- Seals a screwed service cover on the sloping rear of an outdoor equipment tub against rain and hose water.
- Datum: middle of the opening. The opening is 540 x 195, the cover 584 x 239, both with R8 corners.
- Fourteen M4 screws clamp the cover through metal spacers, 7 mm outside and 2 mm long: five along the top and five along the bottom, 112 apart, 108.5 from the middle; two on each side, 112 apart, 281 from the middle.
- The spacers must not fall out while the cover is off.
- The cover comes off for service now and then.
- 300 a year.

The spacers fix the gap at 2 mm, so the screws can't crush the seal and its thickness is the real choice. I take 3 mm foam: squeezed by a third, it follows a slightly wavy sheet and still springs back after the cover has been off.

It is self-adhesive, so it stays on the tub, and it is cut in one piece on a steel-rule die. A ring without joints has no corner for water to find. It fills the whole 22 mm between the opening and the cover's edge, which leaves more than 7 mm of foam on either side of each screw.

The screw holes are 6.75 mm for 7 mm spacers. The foam grips them, so they stay in place when the cover is lifted away.

CAD program (OpenSCAD, mm):

```openscad
// Rear gasket. Its origin lies on the tub's face, 137.5 below the middle of the opening; y runs up the slope, z outward.

$fn = 96;

GASKET = 3;

// the screws clamp through spacers, which the foam holds
SPACER = 7;
SPACER_GRIP = 0.25;

// rear opening
SERVICE_X = 270;
SERVICE_LOW = 40;
SERVICE_HIGH = 235;
SERVICE_LAP = 22;
SERVICE_PITCH = 112;

SIDES = [1, -1];

SERVICE_SCREW_AT = [
    for (k = [-2:2], y = [SERVICE_LOW - SERVICE_LAP / 2, SERVICE_HIGH + SERVICE_LAP / 2])
        [k * SERVICE_PITCH, y],
    for (i = SIDES, j = SIDES)
        [i * (SERVICE_X + SERVICE_LAP / 2), (SERVICE_LOW + SERVICE_HIGH) / 2 + j * SERVICE_PITCH / 2]
];

module window(half, low, high, radius) {
    translate([0, (low + high) / 2])
        offset(r = radius)
            square([2 * (half - radius), high - low - 2 * radius], center = true);
}

module holes(points, d) {
    for (p = points)
        translate(p)
            circle(d = d);
}

module gasket() {
    linear_extrude(height = GASKET)
        difference() {
            window(SERVICE_X + SERVICE_LAP, SERVICE_LOW - SERVICE_LAP, SERVICE_HIGH + SERVICE_LAP, 8);
            window(SERVICE_X, SERVICE_LOW, SERVICE_HIGH, 8);
            holes(SERVICE_SCREW_AT, SPACER - SPACER_GRIP);
        }
}

gasket();
```
